Three blades of an earthing switch must turn as one, snapped over by a spring. They need a common shaft. Positions count from its middle.
- Bearings: bronze bushes, bore 25.06 mm, from 283 to 293 mm on both sides.
- Three steel blade arms, 8 mm thick, at −170, 40 and 250, and a 12 mm steel stop lever at −225. All have a 25 mm bore and never come off.
- A crank at each end, its inner face at ±299.6 mm. Cranks are 8 mm thick with a 14.1 mm square hole, stand 90° to each other and must be removable.
- The spring pulls on the left crank with up to 1,680 N, 35 mm outside that crank's inner face. At that moment the pull runs straight along the crank.
- Swing 90°. Indoors, with condensation.
- 1,500 a year.

Arms and stop lever stay on for good, so I weld them. That calls for a weldable steel, and S355 bar does it. The shaft is sawn, its ends are milled square and tapped, and the bar is ground to 24.96 mm, which leaves 0.1 mm of play in the bushes. Zinc plating follows the welding.

Each end steps down to a 14 mm square with a shoulder at 299.6 mm. The squares line up with each other, and as a square repeats every 90°, the two cranks can stand at right angles. A square is 7.8 mm long in an 8 mm crank, so an M8 bolt and washer clamp the crank on the shoulder and not on the shaft's tip.

The square is the weakest place. The spring bends it with 1,680 N × 35 mm = 59 N m. Less the M8 hole, its section modulus is 429 mm³: 140 MPa, or 195 across the corners, well below the 345 at which S355 bar of this thickness yields.

The model, in CadQuery:

```python
"""Switch shaft."""

from math import cos, radians

import cadquery as cq

LEFT, RIGHT = SIDES = (-1, 1)
SWITCH_D = 25
BLADE_OPEN = 225
DRIVE_X = 359
CRANK = 50
CRANK_T = 8
SQUARE = 14
BALL_REACH = 16
BALL_X = DRIVE_X + CRANK * cos(radians(BLADE_OPEN))
SWITCH_SHAFT_HALF = BALL_X - BALL_REACH - CRANK_T
END_THREAD = 24


def square_end(body, shoulder, way):
    """A square for a crank, with a tapped hole for the bolt that keeps it on."""
    tip = shoulder + way * (CRANK_T - 0.2)
    square = cq.Workplane("YZ", origin=(shoulder, 0, 0)).rect(SQUARE, SQUARE).extrude(tip - shoulder)
    thread = cq.Workplane("YZ", origin=(tip, 0, 0)).circle(8 / 2).extrude(-way * END_THREAD)
    return body.union(square).cut(thread)


shaft = cq.Workplane("YZ").circle((SWITCH_D - 0.04) / 2).extrude(SWITCH_SHAFT_HALF, both=True)
for side in SIDES:
    shaft = square_end(shaft, side * SWITCH_SHAFT_HALF, side)

result = shaft
```
